In a rock gripper, a rope pulls each arm through a compression spring. The rope comes up through the spring, and this part passes its pull to the spring's top.

- It slides in an 8.2 mm bore in an anodised aluminium drum.
- Spring: 7.8 mm outside, 1.1 mm wire. It ends 7 mm below the mouth of the bore, and nothing may stand out of the bore in use.
- Rope: 1 mm, with a 3 mm ball and a 1.7 mm shank already swaged on. The ball fits up through the spring, and can be pushed clear of the bore during assembly.
- Pull: up to 68 N, with up to 45 mm of travel in the bore.
- The rope must not escape when it goes slack.
- 16 a year.

The ball is on the rope before assembly, so the part has to go on from the side. I turn it from C360 brass, which slides well on anodised aluminium, and mill a 2 mm slit from the rim to the centre over its full height. The 1.7 mm shank passes the slit; the 3 mm ball can't.

A seat 3.2 mm wide and 3 mm deep in the top takes the ball. Once the ball has dropped in, the rope can only leave if the ball is lifted out first. The ball's top then lies 0.4 mm below the face.

The body is 8 mm across, 0.1 mm clear of the bore all round, and 6 mm high, so it stays 1 mm inside the mouth. Below it a 5.2 mm spigot, 4 mm long, enters the spring's 5.6 mm bore and keeps the two in line.

The part in FreeCAD (millimetres):

```python
"""Rope terminal."""

import FreeCAD as App
import Part
from FreeCAD import Vector

LEAD = 0.3  # lead-in chamfers
ROPE_WAY = 3.2
SPRING_BORES = (12.4, 8.2)
TERMINAL_H = 6
TERMINAL_PLAY = 0.2
TERMINAL_SPIGOT = 4
SPRING_PLAY = 0.4
KEYHOLE_SLIT = 2
BALL_SEAT = 3
INNER_SERIES = (1.1, 7.8, 33, 88.5)
bore = SPRING_BORES[1]
spring = INNER_SERIES

r, spigot_r = (bore - TERMINAL_PLAY) / 2, (spring[1] - SPRING_PLAY) / 2 - spring[0]

head = Part.makeCylinder(r, TERMINAL_H)
head = head.makeChamfer(LEAD, [e for e in head.Edges if isinstance(e.Curve, Part.Circle)])

spigot = Part.makeCylinder(spigot_r, TERMINAL_SPIGOT, Vector(0, 0, -TERMINAL_SPIGOT))
spigot = spigot.makeChamfer(
    LEAD, [e for e in spigot.Edges if e.BoundBox.ZMax < -TERMINAL_SPIGOT + 0.01]
)
terminal = head.fuse(spigot).removeSplitter()

# ball seat
seat = Part.makeCylinder(ROPE_WAY / 2, BALL_SEAT + 1, Vector(0, 0, TERMINAL_H - BALL_SEAT))
terminal = terminal.cut(seat)

# keyhole: round at the axis, open towards -x
w = KEYHOLE_SLIT / 2
z = -TERMINAL_H
a, b = Vector(0, -w, z), Vector(0, w, z)
c, d = Vector(-2 * r, w, z), Vector(-2 * r, -w, z)
keyhole = Part.Wire([
    Part.Arc(a, Vector(w, 0, z), b).toShape(),
    Part.LineSegment(b, c).toShape(),
    Part.LineSegment(c, d).toShape(),
    Part.LineSegment(d, a).toShape(),
])
slit = Part.Face(keyhole).extrude(Vector(0, 0, 2 * TERMINAL_H + 1))
terminal = terminal.cut(slit).removeSplitter()

result = terminal
Part.show(result)
```
